Inside a fork's damper rod, a needle opens and closes a small oil passage far below the knob that sets it. Datum: the seat, the edge of a 2.5 mm hole.

- The needle must shut the hole, and open it gradually over 1 mm of lift.
- An O-ring for a 4 mm shaft seals round it between 5.7 and 7.7 mm above the seat.
- It runs up a steel rod with a 6.8 mm bore.
- At the top it is fixed in a stem with an M4 hole 8.5 mm deep. With the passage shut, the stem's lower end is 455 mm above the seat.
- It works in oil and is pushed only by the adjuster and the oil's pressure.
- We need 4,000 a year.

The seal wants a smooth 4 mm shaft, so I start from bright 4 mm bar in 303 stainless, which machines well, and turn only the two ends.

The tip is a cone that grows from 1.5 to 4 mm over 5 mm. It shuts the hole where it is 2.5 mm thick. After 1 mm of lift it is 2.0 mm thick at the seat, which opens π/4 × (2.5² − 2.0²) = 1.8 mm², about a third of the hole. The cone ends 3 mm above the seat when shut and 4 mm when open, so the O-ring always runs on the full shaft.

The upper end reaches 462 mm above the seat, 7 mm into the stem, and has 9 mm of M4 thread.

Stainless grows more than the steel rod around it. Over 460 mm and 40 °C the difference is about 0.1 mm, so a hot damper runs a little more closed.

The part in OpenSCAD (millimetres):

```openscad
// Rebound needle.

$fn = 96;

TRAVEL = 200;
TUBE_L = 483;
TUBE_Z = 306;
TOP_Z = TUBE_Z + TUBE_L;
SOCKET_Z = 27;
POCKET_H = 1.5;
VALVE_Z = 24.5;
BASE_Z = SOCKET_Z - POCKET_H;
// the damper's two valves have posts that face each other, and stay this far apart at full compression
VALVE_POST = 22;
POST_GAP = 5;
HOLDER_SEAT_Z = 2.5;
HOLDER_Z = BASE_Z + VALVE_Z + 2 * VALVE_POST + TRAVEL + POST_GAP;
POST_BORE = 2.5;
NEEDLE_D = 4;
NEEDLE_LIFT = 0.5;
STEM_FOOT = 32;
NEEDLE_Z = HOLDER_Z + HOLDER_SEAT_Z + NEEDLE_LIFT;

NEEDLE_L = TOP_Z - STEM_FOOT + 7 - NEEDLE_Z; // 7 mm of it is in the stem; its lift is set at assembly, by how far the rod is screwed into the cap that carries the stem
CONE = [[POST_BORE - 1, -2], [NEEDLE_D, 3]]; // as wide as the seat at z = 0
REBOUND_NEEDLE = concat(CONE, [[NEEDLE_D, NEEDLE_L - 0.5], [NEEDLE_D - 1, NEEDLE_L]]);

// turns a list of [diameter, z] into a solid
module turned(profile) {
    rotate_extrude()
        polygon(concat(
            [[0, profile[0][1]]],
            [for (p = profile) [p[0] / 2, p[1]]],
            [[0, profile[len(profile) - 1][1]]]
        ));
}

turned(REBOUND_NEEDLE);
```
